- Lines the slot through which a delivery robot's lidar looks out, and keeps splashes out of the base behind it.
- Datum: lidar axis; y rearward; z = 0 on the skirt's inner flange, where the liner rests.
- Lidar: 48 mm round where it passes the liner, window z 2.5 to 20.5; a 56 mm square body ends at z -3.5. It needs 180 degrees of free view.
- Skirt: top edge at z 2.5; from y 26 rearward it climbs 2.5 mm for each mm, which ends the slot. Inner face: front arc R543.8 about y 492, corners R102.8 about x ±142.5, y 74.7.
- Upper plate: underside at z 26.5, with 3.4 mm holes at x ±120, y 54.
- Posts, 16 mm round, at x ±190, y 65.
- Load: a cleaning cloth, 20 N.
- 3,000 a year.

The view decides the shape. The rear wall stands 47 mm behind the lidar's axis in the middle and sweeps forward to about 26 mm at the slot's ends, some 232 mm out. That leaves 6 degrees behind the axis on each side, about 192 in all.

It is one ABS moulding with 2.5 mm walls. The floor rests on the skirt's flange and comes up flush with the skirt's edge at z 2.5, with a 0.8 mm gap round the outline. A 52 x 52 mm opening lets the lidar through, with 2 mm to spare on each side. The lidar's body reaches 2 mm beyond the opening all round, so a splash that gets past the lidar lands on its body. A 90 mm wide opening would leave 21 mm at each side, of which 17 mm lies beyond the body, and splashes would fall straight into the base.

The wall leans back 2 degrees for the mould and ends in a flange under the upper plate. This flange reaches 22 mm behind the wall's face and stops about 3 mm short of the posts. Behind each end of the wall, the skirt's climbing edge would leave a wedge open to splashes, from nothing at z 10 to 5 mm wide at z 24. A 2.5 mm web covers it: it runs back from the wall along the outline to the flange's rear edge, from z 0 up to the flange. It passes 1 to 2 mm inside the skirt's edge and reaches at least 13 mm behind it. Two small bosses under the flange take tapping screws driven from above through the plate. Inside corners are rounded 1.2 mm, so a cloth gets into them.

The model, in CadQuery:

```python
"""Slot liner, where it sits in the robot: x = y = 0 in the middle of the base, z = 0 on the ground.

The brief's datum lies at y -210, z 136.5. The deck is the top of the base.
"""

import math
import cadquery as cq

THIN_WALL = 2.5
SKIRT_WALL = 4
SEAM = 0.8
HALF_W, HALF_L, CORNER_R, END_R = 246.5, 263, 104, 545  # outline at the deck
DECK_Z = 245
UPPER_DRAFT = 1.5
THIN_R = 1.2
ROOT_R = 0.8
SHUT_OFF = 4  # lean of the edges along which a mould's halves shut on each other
SLOT_Z0 = 139
FRONT_FLANGE_Z = SLOT_Z0 - THIN_WALL
LINER_WALL, LINER_INSET = [(260, -187), (60, -163)], SKIRT_WALL + SEAM
LINER_SCREWS = [(s * 120, -156) for s in (1, -1)]
UPPER_Z = 163
LIDAR_Y = -210


def tan(degrees):
    return math.tan(math.radians(degrees))


def tapered(*wires):
    """A drafted body through wires."""
    return cq.Workplane(obj=cq.Solid.makeLoft(list(wires), True))


CORNER_X = HALF_W - CORNER_R
END_ANGLE = math.asin(CORNER_X / (END_R - CORNER_R))
CORNER_Y = (END_R - CORNER_R) * math.cos(END_ANGLE) - END_R + HALF_L


def plan(out, z):
    """The deck's outline, grown by out, at height z."""
    sweep = math.pi / 2 - END_ANGLE
    (ax, ay), (bx, by), (cx, cy) = [
        (CORNER_X + (CORNER_R + out) * math.cos(a), CORNER_Y + (CORNER_R + out) * math.sin(a))
        for a in (0, sweep / 2, sweep)
    ]
    end = HALF_L + out
    return (
        cq.Workplane("XY", origin=(0, 0, z))
        .moveTo(ax, ay)
        .threePointArc((bx, by), (cx, cy))
        .threePointArc((0, end), (-cx, cy))
        .threePointArc((-bx, by), (-ax, ay))
        .lineTo(-ax, -ay)
        .threePointArc((-bx, -by), (-cx, -cy))
        .threePointArc((0, -end), (cx, -cy))
        .threePointArc((bx, -by), (ax, -ay))
        .close()
        .val()
    )


def upper_out(z):
    return (DECK_Z - z) * tan(UPPER_DRAFT)


def liner_out(z):
    """The liner's edge follows the skirt at its floor, and leans in above it."""
    return upper_out(FRONT_FLANGE_Z) - (z - FRONT_FLANGE_Z) * tan(SHUT_OFF)


def drum(inset, z0, z1):
    """The space within the liner's drafted edge as a solid."""
    return tapered(*[plan(liner_out(z) - inset, z) for z in (z0, z1)])


(WALL_END_X, WALL_END_Y), (WALL_BEND_X, WALL_BEND_Y) = LINER_WALL
WALL_ANGLE = math.atan2(WALL_BEND_Y - WALL_END_Y, WALL_END_X - WALL_BEND_X)


def behind_liner(back, z0, z1):
    """All that lies more than back behind the wall of the lidar slot."""
    t = 150 * math.tan(WALL_ANGLE / 2)
    x_out, drop = WALL_BEND_X + t * math.cos(WALL_ANGLE), t * math.sin(WALL_ANGLE)

    def at(z):
        shift = back + (z - SLOT_Z0) * tan(2)
        y, y_end = WALL_BEND_Y + shift, WALL_END_Y + shift
        return (
            cq.Workplane("XY", origin=(0, 0, z))
            .moveTo(-WALL_END_X, -60)
            .lineTo(-WALL_END_X, y_end)
            .lineTo(-x_out, y - drop)
            .tangentArcPoint((-WALL_BEND_X + t, y), relative=False)
            .lineTo(WALL_BEND_X - t, y)
            .tangentArcPoint((x_out, y - drop), relative=False)
            .lineTo(WALL_END_X, y_end)
            .lineTo(WALL_END_X, -60)
            .close()
            .val()
        )

    return tapered(at(z0), at(z1))


def along_wall(edge):
    """The level inside edges at the foot of the wall and under the top flange."""
    level = any(
        all(abs(edge.positionAt(u).z - z) < 0.01 for u in (0, 0.5, 1))
        for z in (SLOT_Z0, UPPER_Z - THIN_WALL)
    )
    c = edge.Center()
    behind = c.y - WALL_BEND_Y + max(abs(c.x) - WALL_BEND_X, 0) * math.tan(WALL_ANGLE)
    return level and -1 < behind < 20  # between the plate's rim and the flange's rear edge


def nearest(points):
    first, second = [cq.selectors.NearestToPointSelector(p) for p in points]
    return first + second


def make_slot_liner():
    liner = (
        cq.Workplane("XY", origin=(0, -190, FRONT_FLANGE_Z))
        .rect(510, 180)
        .extrude(THIN_WALL)
        .union(behind_liner(0, FRONT_FLANGE_Z, UPPER_Z))
    )
    room = behind_liner(THIN_WALL, FRONT_FLANGE_Z - 1, UPPER_Z - THIN_WALL).intersect(
        drum(LINER_INSET + THIN_WALL, FRONT_FLANGE_Z - 2, UPPER_Z + 1)
    )  # leaves a web at each end of the wall
    liner = (
        liner.cut(room)
        .cut(behind_liner(22, FRONT_FLANGE_Z - 2, UPPER_Z + 1))
        .intersect(drum(LINER_INSET, FRONT_FLANGE_Z - 1, UPPER_Z + 1))
    )
    liner = liner.edges(nearest([(s * 230.2, -180.6, 148.5) for s in (1, -1)])).fillet(2 * THIN_R)  # between wall and webs
    liner = liner.edges().filter(along_wall).fillet(THIN_R)

    pegs = (
        cq.Workplane("XY", origin=(0, 0, UPPER_Z - 10))
        .pushPoints(LINER_SCREWS)
        .eachpoint(lambda loc: cq.Solid.makeCone(6 / 2, 6.4 / 2, 9).moved(loc))
    )
    liner = liner.union(pegs)
    liner = liner.edges(nearest([(x, y, UPPER_Z - THIN_WALL) for x, y in LINER_SCREWS])).fillet(ROOT_R)

    bores = (
        cq.Workplane("XY", origin=(0, 0, UPPER_Z - 11))
        .pushPoints(LINER_SCREWS)
        .eachpoint(lambda loc: cq.Solid.makeCone(2.1 / 2, 2.3 / 2, 12).moved(loc))
    )
    opening = (
        cq.Workplane("XY", origin=(0, LIDAR_Y, SLOT_Z0 - 5))
        .rect(52, 52)
        .extrude(6)
        .edges("|Z")
        .fillet(5)
    )
    return liner.cut(bores).cut(opening)  # the lidar's body lies under the opening's edges


result = make_slot_liner()
```
